This frame carries a geared drive for two flapping wings, and swings ±13° on a flyer's airframe. Datum: swing axis, underside of the floor; x toward the mast, y aft, z up, mm.

- Fixed 1 mm post, from z −7 to 0. Stepper shaft from above: 2 mm, flat aft at 0.6, tip at z 1.7. A thrust eye lies at z 4.3.
- Stop strut: x 3.65 to 4.75, y ±0.85.
- Motor can: 6 mm, warm, axis (−5, 5.7), inserted from below, face at z 1.4.
- 2 mm bushes: (−5, 13.5), (−12.46, 11.22), (−9.5, ±2.8). On the first two axes turn 13.2 mm wheels, from z 1.8 and 3.35.
- M1.6 axle: (−14.87, −8.17), with nut 3.2 x 1.3.
- Bearing plate at z 5: 1.2 mm dowels (−17.4, 0.2), (−13.5, 19.5); 1 mm tapping screws (−5.4, −5.8), (−10.9, 19.7).

The pivot at y −2.8 sees 17 N at the plate. Ten a year.

So many axes in one light piece, with a nut slot from the side, suit powder printing in PA12. The seats are then reamed, the hub's top is faced to its height, since a sintered face can't hold a gap under 0.3 mm, and the shaft's socket is broached.

The floor is 1 mm thick and cut down to 2 mm bars between bearings. Round the heavily loaded front pivot, 0.8 mm walls rise 5 mm and make a stiff cell from post to axle. Behind it the floor stays open for the wheels.

The motor is pushed up a 6.03 mm seat, 4.6 mm deep, against a lip beside the first wheel. Warm nylon grows away from the can, so the motor is glued, and two slits let the glue in.

The hub's foot turns on the post over 6.7 mm. Its top takes the shaft in a keyed socket, 2.5 mm deep with its lead-in, and ends at z 4.25, which leaves 0.05 mm under the thrust eye. Two prongs meet the strut at 13°. A rounded lug under the axle holds the nut captive in a slot from behind.

CAD program (CadQuery, mm):

```python
"""Left drive frame."""

from math import atan2, cos, degrees, dist, radians, sin
import cadquery as cq


def polar(radius, angle, centre=(0, 0)):
    return (centre[0] + radius * cos(radians(angle)), centre[1] + radius * sin(radians(angle)))


def bearing(a, b):
    return degrees(atan2(b[1] - a[1], b[0] - a[0]))


PLAY = 0.05  # running fits and glue gaps, on the diameter
AS_PRINTED = 0.3  # the least gap that a sintered face leaves unmachined
END_PLAY = 0.05
WALL = 0.8
LEAD_IN, FINE_LEAD_IN, FINE_BORE = 0.3, 0.15, 2.5  # a bore under 2.5 takes the fine one, and its pin brings the rest
ROD_D = 1.0
BRACE_T = 1.7
EYE_Z = 149.6
EYE_D, EYE_H = 2.8, 1.8
THRUST_Z = 161.8
STEPPER_SHAFT_D = 2
STEPPER_FLAT = 0.6
KEY_PLAY, KEY_L, KEY_TURN = 0.01, 2.5, -90  # the broached socket for the shaft's flat, which faces aft so that the round bears the wings' moment
STEER = 13  # each way to a stop; at full stroke, with all play and bending, left and right tips then stay over 8 apart
PRONG_R, PRONG_W, PRONG_H = 5, 1.2, 2  # the fork that stops a drive on the head frame's strut
MOTOR_D = 6
MOTOR_Z, MOTOR_PLAY, SEAT_SLIT = 1.4, 0.03, 0.6  # warm nylon grips no can, so it is glued; the glue wicks in by the seat's slits
MODULE = 0.3
PINION_TEETH = 9
WHEEL_TEETH = 43
SHIFT = 0.5
CENTRES = MODULE * (PINION_TEETH + WHEEL_TEETH) / 2
STROKE_MODULE = 0.4
ROCKER_TEETH = 24
WING_TEETH = 14
AXLE_THREAD = 1.6
NUT_AF = 3.2
NUT_H = 1.3
LUG_D, LUG_H, LUG_R, NUT_PLAY = 5, 2.8, 1.9, 0.2  # the rounded lug under the axle holds its nut in a slot from behind
PIVOT_X, PIVOT_Y = 9.5, STROKE_MODULE * WING_TEETH / 2
POST_AT, FRONT_PIVOT, REAR_PIVOT = (0, 0), (PIVOT_X, -PIVOT_Y), (PIVOT_X, PIVOT_Y)
MOTOR_AT = (5, 5.7)
IDLER_AT = polar(CENTRES, 90, MOTOR_AT)
CRANK_AT = polar(CENTRES, -17, IDLER_AT)
ROCKER_AT = polar(STROKE_MODULE * (ROCKER_TEETH + WING_TEETH) / 2, -45, FRONT_PIVOT)
SCREWS_AT = [(5.4, -5.8), (10.9, 19.7)]
LID_DOWELS_AT, LID_DOWEL_D, LID_DOWEL_L = [(17.4, 0.2), (13.5, 19.5)], 1.2, 4
DOWEL_SEAT = LID_DOWEL_D + PLAY
PINION_WAY_D, FLOOR_BAR_W = 4.2, 2
DECK_Z = 157.5
FLOOR_T, CASE_H, RETAINER_T = 1.0, 5.0, 0.8
BOSS_R, HUB_D = 1.7, 4.0
SEAT_H = 3.2
BUSH_D = 2.0
RETAINER_TOP = CASE_H + RETAINER_T
LID_DOWEL_Z = RETAINER_TOP + WALL - LID_DOWEL_L
HUB_TOP = THRUST_Z - DECK_Z - END_PLAY
HUB_FOOT = EYE_Z + EYE_H / 2 + AS_PRINTED - DECK_Z
SCREW_D = 1.0
SCREW_PILOT = 0.8


def tip_diameter(module, teeth, shift=0):
    return module * (teeth + 2 + 2 * shift)


def bars(width, height, *pairs):
    """Round-ended bars, each between a pair of points."""
    body = cq.Workplane("XY")
    for a, b in pairs:
        body = body.union(
            cq.Workplane("XY")
            .center((a[0] + b[0]) / 2, (a[1] + b[1]) / 2)
            .slot2D(dist(a, b) + width, width, bearing(a, b))
            .extrude(height)
        )
    return body


def cylinders(radius, z, height, *points):
    """Upright cylinders from z, or down from it if the height is negative."""
    return cq.Workplane("XY", origin=(0, 0, z)).pushPoints(points).circle(radius).extrude(height)


def through(diameter, *points):
    """Cylinders over the whole height of the frame."""
    return cylinders(diameter / 2, HUB_FOOT - 1, CASE_H - HUB_FOOT + 2, *points)


def flatted(diameter, flat, more=0):
    """A circle with a flat toward -X, both wider by more."""
    return (
        cq.Sketch()
        .circle((diameter + more) / 2)
        .push([(-flat - more / 2 - diameter / 2, 0)])
        .rect(diameter, 2 * diameter, mode="s")
        .reset()
    )


def lead_in(diameter):
    return FINE_LEAD_IN if diameter < FINE_BORE else LEAD_IN


def mouth(diameter, at, z, way=1):
    """The lead-in of a bore that opens toward +Z, or toward -Z if way is -1."""
    size = lead_in(diameter)
    return cq.Solid.makeCone(diameter / 2 + size, diameter / 2, size, cq.Vector(*at, z), cq.Vector(0, 0, -way))


def make_right_drive_frame():
    """A walled cell that carries the front wing's pivot, and an open floor behind it for the rear one and the reduction; the origin is on the post, under the floor."""
    (front_screw, rear_screw), (side_dowel, rear_dowel) = SCREWS_AT, LID_DOWELS_AT
    cell = [POST_AT, front_screw, ROCKER_AT, side_dowel]
    bearings = [IDLER_AT, CRANK_AT, FRONT_PIVOT, REAR_PIVOT]
    frame = (
        bars(FLOOR_BAR_W, FLOOR_T, (POST_AT, MOTOR_AT), (MOTOR_AT, IDLER_AT), (IDLER_AT, CRANK_AT), (IDLER_AT, rear_screw), (CRANK_AT, rear_dowel), (CRANK_AT, side_dowel),
             (CRANK_AT, REAR_PIVOT), (REAR_PIVOT, FRONT_PIVOT), (FRONT_PIVOT, ROCKER_AT), (FRONT_PIVOT, front_screw))
        .union(cylinders(BUSH_D / 2 + FLOOR_T, 0, FLOOR_T, *bearings))
        .union(bars(WALL, CASE_H, *zip(cell, cell[1:] + cell[:1])))
        .union(bars(LID_DOWEL_D + 2 * WALL, CASE_H, (rear_screw, rear_dowel)))
        .union(cylinders(BOSS_R, 0, CASE_H, ROCKER_AT, side_dowel))
        .union(cylinders(SCREW_D / 2 + WALL, 0, CASE_H, front_screw))
        .cut(cylinders(HUB_D / 2 + 0.5, HUB_TOP - 0.5, CASE_H, POST_AT))
    )

    # Motor seat, and its lip beside the first wheel
    slit = (
        cq.Workplane("XY", origin=(*MOTOR_AT, -SEAT_H))
        .rect(MOTOR_D + 2 * WALL + AS_PRINTED, SEAT_SLIT)
        .extrude(SEAT_H)
    )
    frame = (
        frame.union(bars(2 * WALL, -SEAT_H, (POST_AT, MOTOR_AT)))
        .union(cylinders(MOTOR_D / 2 + WALL, -SEAT_H, SEAT_H + MOTOR_Z + WALL, MOTOR_AT))
        .cut(slit)
        .cut(through(PINION_WAY_D, MOTOR_AT))
        .cut(cylinders(tip_diameter(MODULE, WHEEL_TEETH, -SHIFT) / 2 + 0.5, FLOOR_T, CASE_H, IDLER_AT))
        .cut(cylinders((MOTOR_D + MOTOR_PLAY) / 2, MOTOR_Z, -MOTOR_Z - SEAT_H, MOTOR_AT))
        .cut(mouth(MOTOR_D + MOTOR_PLAY, MOTOR_AT, -SEAT_H, -1))
    )

    # Lug under the rocker's axle
    lug = (
        cq.Workplane("XZ")
        .moveTo(0, FLOOR_T)
        .lineTo(LUG_D / 2, FLOOR_T)
        .lineTo(LUG_D / 2, LUG_R - LUG_H)
        .tangentArcPoint((LUG_D / 2 - LUG_R, -LUG_H), relative=False)
        .lineTo(0, -LUG_H)
        .close()
        .revolve(360, (0, 0), (0, 1))
        .translate((*ROCKER_AT, 0))
    )
    nut_flat = (NUT_AF + NUT_PLAY) / 2
    nut_corner = nut_flat / cos(radians(30))
    nut_slot = (
        cq.Workplane("XY", origin=(*ROCKER_AT, 0))
        .polyline([(-nut_flat, LUG_D / 2), (-nut_flat, -nut_corner / 2), (0, -nut_corner), (nut_flat, -nut_corner / 2), (nut_flat, LUG_D / 2)])
        .close()
        .extrude(-NUT_H - NUT_PLAY)
    )
    frame = frame.union(lug).cut(nut_slot)

    # Hub: its foot turns on the post, its top is keyed on the stepper's shaft and takes the lift against the head frame's eye
    hub = (
        cq.Workplane("XZ")
        .polyline([(0, HUB_FOOT), (EYE_D / 2 - LEAD_IN, HUB_FOOT), (EYE_D / 2, HUB_FOOT + LEAD_IN), (EYE_D / 2, -SEAT_H), (HUB_D / 2, -SEAT_H), (HUB_D / 2, HUB_TOP - LEAD_IN),
                   (HUB_D / 2 - LEAD_IN, HUB_TOP), (0, HUB_TOP)])
        .close()
        .revolve(360, (0, 0), (0, 1))
    )
    frame = frame.union(hub)
    for way in (-1, 1):
        prong = (
            cq.Workplane("XY")
            .center(-(PRONG_R + 1) / 2, way * (BRACE_T + PRONG_W) / 2)
            .rect(PRONG_R - 1, PRONG_W)
            .extrude(PRONG_H)
            .rotate((0, 0, 0), (0, 0, 1), -way * STEER)
        )
        frame = frame.union(prong)
    socket = (
        cq.Workplane("XY", origin=(0, 0, HUB_TOP))
        .placeSketch(flatted(STEPPER_SHAFT_D, STEPPER_FLAT, KEY_PLAY))
        .extrude(-KEY_L)
        .rotate((0, 0, 0), (0, 0, 1), KEY_TURN)
    )
    socket_top_r = STEPPER_SHAFT_D / 2 + FINE_LEAD_IN
    socket_mouth = cq.Solid.makeCone(socket_top_r, STEPPER_FLAT, socket_top_r - STEPPER_FLAT, cq.Vector(0, 0, HUB_TOP), cq.Vector(0, 0, -1))
    frame = (
        frame.cut(socket)
        .cut(socket_mouth)
        .cut(cylinders(STEPPER_SHAFT_D / 2 + AS_PRINTED / 2, HUB_TOP - KEY_L, -2 * AS_PRINTED, POST_AT))
        .cut(cylinders((ROD_D + PLAY) / 2, 0, HUB_FOOT, POST_AT))
    )

    # Bush seats, and the holes for the retainer's dowels and screws and for the rocker's axle
    return (
        frame.cut(cylinders(BUSH_D / 2, 0, FLOOR_T, *bearings))
        .cut(mouth(BUSH_D, IDLER_AT, FLOOR_T))
        .cut(mouth(BUSH_D, CRANK_AT, FLOOR_T))
        .cut(mouth(BUSH_D, FRONT_PIVOT, 0, -1))
        .cut(mouth(BUSH_D, REAR_PIVOT, 0, -1))
        .cut(cylinders(DOWEL_SEAT / 2, LID_DOWEL_Z, LID_DOWEL_L, *LID_DOWELS_AT))
        .cut(through(SCREW_PILOT, *SCREWS_AT))
        .cut(through(AXLE_THREAD + PLAY, ROCKER_AT))
    )


result = make_right_drive_frame().mirror("YZ")
```
